A housing is wanted for the computer on top of a mobile robot, 150 a year. Heights count from the rails on which its base stands. The base's flanges have their outer faces at x = ±136, reach 20 mm up and hold M4 threads at y = ±132, 12 mm up; ears of the end panels, 276 mm apart inside, share those screws. The computer gives off 25 W, is 150 mm wide and reaches 54 mm up. A scanner's stand rests on the housing at a height of 72 mm, with M3 screws from below at x = ±91.5, y = ±40. Leads rise in the middle, at y = -55 and at y = 115 to 130. The base's own M4 screws, at x = ±122.5, y = ±68, must be driven from above with the housing in place. It is lifted off by hand with 4 kg attached.

Flanges and ears leave 2 mm between them, which sets the sheet. I laser-cut 2 mm 5052 and bend it four times: a level top 204 mm wide, two slopes of 51 degrees, and two upright skirts that end 3 mm above the rails. Folded like this it is stiff enough to be lifted by its edges, and its top clears the computer by 16 mm.

The base's screws lie under the slopes. Each slope therefore has a window, 154 mm long at its upper edge and 176 mm at the lower, which starts at x = 118. A button head 7.6 mm across then drops straight down to x = 122.5. The same windows let the computer's heat out.

In the top, a 90 × 130 mm opening passes the front lead, and a notch 18 mm deep passes the rear ones. The front edge has the same notch. The stand's holes are 3.4 mm and the skirts' 4.5 mm.

Since hands meet every edge, the sheet is tumbled before powder coating.

The part in build123d (millimetres):

```python
"""Hood. z counts from the floor; the top of the rails is at z = 285."""

from math import atan2, degrees, hypot, radians, tan
from build123d import *

CLEAR = {2.5: 2.9, 3: 3.4, 4: 4.5, 5: 5.5, 6: 6.6}
SHEET, BEND_R = 2, 2
HOOD_X, HOOD_FOOT, HOOD_KNEE, HOOD_TOP_X, HOOD_TOP = 138, 288, 312, 102, 357
HOOD_TOP_Y, HOOD_Y, HOOD_SCREW = 128, 141, (132, 297)
HOOD_WINDOW, HOOD_WINDOW_DOWN = (77, 88), 7
HOOD_WINDOW_UP = 32
HOOD_HATCH, HOOD_NOTCH = (90, 130), (100, 18)
BRIDGE_SCREW = (91.5, 40)


def four(x, y):
    return [(s * x, e * y) for s in (1, -1) for e in (1, -1)]


def facing(point, way):
    """A place at point whose z axis points along way."""
    return Plane(point, z_dir=way).location


def across(half):
    return [*half, *[(x, -y, *r) for x, y, *r in reversed(half)]]


def outline(corners):
    """A polygon; a corner (x, y, r) is rounded."""
    with BuildSketch() as shape:
        Polygon(*[c[:2] for c in corners], align=None)
        for x, y, *r in corners:
            if r:
                fillet(shape.vertices().sort_by_distance((x, y, 0))[0], r[0])
    return shape.sketch


def turned(corners, mode=Mode.ADD):
    """Revolves corners (r, z) about z."""
    revolve(Plane.XZ * outline(corners), Axis.Z, mode=mode)


def setback(angle):
    return (BEND_R + SHEET) * tan(radians(angle / 2))


def flange(corner, angle, span, shape):
    """Bends the sheet down about the y axis of corner, from span[0] to span[1], and adds a flange with these further corners."""
    back = setback(angle)
    root = Plane(corner.from_local_coords((-back, 0, 0)), x_dir=corner.y_dir, z_dir=corner.x_dir)
    revolve(root * outline([(span[0], 0), (span[0], -SHEET), (span[1], -SHEET), (span[1], 0)]), Axis(corner.from_local_coords((-back, 0, -BEND_R - SHEET)), corner.y_dir), angle)
    face = Plane(corner.location * Rot(0, angle, 0))
    extrude(face * outline([(back, span[1]), (back, span[0]), *shape]), SHEET, dir=-face.z_dir)
    return face


def pierce(face, shape, depth=2 * SHEET):
    extrude(face * shape, depth, both=True, mode=Mode.SUBTRACT)


def drill(places, d, depth, sink=0.0):
    """Flat-bottomed or through holes into places that face outward, countersunk to a diameter of sink."""
    mouth = [(sink / 2, 0), (d / 2, (d - sink) / 2)] if sink else [(d / 2, 0)]
    with BuildPart() as bit:
        turned([(0, 0), *mouth, (d / 2, -depth), (0, -depth)])
    add([place * bit.part for place in places], mode=Mode.SUBTRACT)


def on_top(points, z):
    return [Pos(x, y, z) for x, y in points]


def block(size, at=(0, 0, 0), r=0.0, mode=Mode.ADD):
    """A box that stands on at, with upright edges of radius r."""
    with BuildSketch(Plane.XY.offset(at[2])) as plan:
        with Locations(at[:2]):
            RectangleRounded(*size[:2], r) if r else Rectangle(*size[:2])
    extrude(plan.sketch, size[2], mode=mode)


def hood_screws(x):
    return [facing((s * x, e * HOOD_SCREW[0], HOOD_SCREW[1]), (s, 0, 0)) for s in (1, -1) for e in (1, -1)]


def shoulder(side, top_x, top_z, knee_x, knee_z):
    """Where a level top bends into a slope: the corner, the slope's angle and its length."""
    corner = Plane((side * top_x, 0, top_z), x_dir=(side, 0, 0), z_dir=(0, 0, 1))
    return corner, degrees(atan2(top_z - knee_z, knee_x - top_x)), hypot(top_z - knee_z, knee_x - top_x)


def along(face, x):
    return Plane(face.location * Pos(x, 0, 0))


with BuildPart() as hood:
    for s in (1, -1):
        corner, angle, length = shoulder(s, HOOD_TOP_X, HOOD_TOP, HOOD_X, HOOD_KNEE)
        extrude(corner * outline(across([(-HOOD_TOP_X, HOOD_TOP_Y), (-setback(angle), HOOD_TOP_Y)])), -SHEET)
        end = length - setback(90 - angle)
        slope = flange(corner, angle, (-HOOD_TOP_Y, HOOD_TOP_Y), [(end, -HOOD_Y), (end, HOOD_Y)])
        skirt = flange(along(slope, length), 90 - angle, (-HOOD_Y, HOOD_Y), [(HOOD_KNEE - HOOD_FOOT, -HOOD_Y, 3), (HOOD_KNEE - HOOD_FOOT, HOOD_Y, 3)])
        pierce(slope, outline(across([(length - HOOD_WINDOW_UP, HOOD_WINDOW[0], 3), (end - 1, HOOD_WINDOW[1]), (length + 1, HOOD_WINDOW[1])])))
        pierce(skirt, outline(across([(-1, HOOD_WINDOW[1]), (HOOD_WINDOW_DOWN, HOOD_WINDOW[1], 3)])), SHEET + 0.5)
    for e in (1, -1):
        block((HOOD_NOTCH[0], 2 * HOOD_NOTCH[1], SHEET), (0, e * HOOD_TOP_Y, HOOD_TOP - SHEET), 6, Mode.SUBTRACT)
    block((*HOOD_HATCH, SHEET), (0, 0, HOOD_TOP - SHEET), 8, Mode.SUBTRACT)
    drill(on_top(four(*BRIDGE_SCREW), HOOD_TOP), CLEAR[3], SHEET)
    drill(hood_screws(HOOD_X), CLEAR[4], SHEET)

result = hood.part
```
